A car jack's lead screw draws its two elbows together. This piece is the moving nut in one elbow and also the pin on which that elbow's arms turn.

- Screw: Tr14x3, right hand, crossing the elbow axis at right angles at the datum.
- Arms: four walls with 25.2 mm holes, 39.6 mm over the outer faces. They swing through 50 degrees and must be held on permanently.
- The nut may not turn with the screw.
- Screw pull is 16 kN in normal lifting and 24 kN at worst.
- Life is a few dozen lifts, greased, with long damp storage.
- Annual quantity: 200,000.

Making pin and nut one piece saves a joint in the load path. A 25 mm round body lies across the arms, so it cannot turn with the screw. It is tapped right through, which gives about 23 mm of thread. At 16 kN the flanks see 16 kN / (π x 12.5 x 1.5 mm x 23/3 turns) = 35 MPa, acceptable for greased steel on steel over a few dozen lifts.

The section beside the thread is the weak one. I estimate 410 MPa in bending at 24 kN, against about 500 for cold-worked 23MnB4; this needs a test.

The body is cold-formed, cross-drilled and tapped, with 14.8 mm countersinks to lead the screw in. Shoulders 40.2 mm apart leave the arms free. Hollow 14.8 mm spigots are rolled over M14 washers, with too little force to close the threaded hole. The outside is painted with the thread masked.

The model, in CadQuery:

```python
"""Nut trunnion. Along y, threaded along z."""

import cadquery as cq

GAP = 0.3
LOWER_T = 3
UPPER_W = 33  # over the upper arm's walls, which lie inside the lower arm's
LOWER_W = UPPER_W + 2 * (GAP + LOWER_T)
WASHER, RIM = (15, 28, 2.5), (19, 1.6, 1.2)
TRUNNION_D, SPIGOT_D, TRUNNION_EDGE = 25, 14.8, 0.5
HOLLOW_D, HOLLOW_DEPTH = 11.5, 2  # of the spigots, under the washer's outer face
TRUNNION_L = LOWER_W + 2 * GAP
SCREW_D = 14
NUT_MOUTH = 14.8  # countersink; the nut's thread is left at its major diameter


def rolled_end(y):
    """End of a profile: a hollow spigot whose rim is rolled over from y on."""
    rim_d, height, _ = RIM
    return [(SPIGOT_D / 2, y), (rim_d / 2, y), (rim_d / 2, y + height), (HOLLOW_D / 2, y + height),
            (HOLLOW_D / 2, y - HOLLOW_DEPTH), (0, y - HOLLOW_DEPTH)]


def trunnion_profile():
    shoulder, r = TRUNNION_L / 2, TRUNNION_D / 2
    half = [(r, shoulder - TRUNNION_EDGE), (r - TRUNNION_EDGE / 2, shoulder), (SPIGOT_D / 2, shoulder),
            *rolled_end(shoulder + WASHER[2])]
    return [(r, -y) for r, y in half[::-1]] + half


# the rims' outer edges and both edges of the hollows are rounded
rounded = cq.selectors.StringSyntaxSelector(">Y or <Y") + cq.selectors.RadiusNthSelector(0)

body = (
    cq.Workplane("XY")
    .polyline(trunnion_profile())
    .close()
    .revolve(360, (0, 0, 0), (0, 1, 0))
    .edges(rounded)
    .fillet(RIM[2])
)

screw_hole = cq.Workplane("XY").circle(SCREW_D / 2).extrude(TRUNNION_D, both=True)
result = body.cut(screw_hole)
for side in (1, -1):
    mouth = cq.Solid.makeCone(
        0, NUT_MOUTH / 2, NUT_MOUTH / 2,
        pnt=cq.Vector(0, 0, side * (TRUNNION_D / 2 - NUT_MOUTH / 2)),
        dir=cq.Vector(0, 0, side),
    )
    result = result.cut(cq.Workplane(obj=mouth))
```
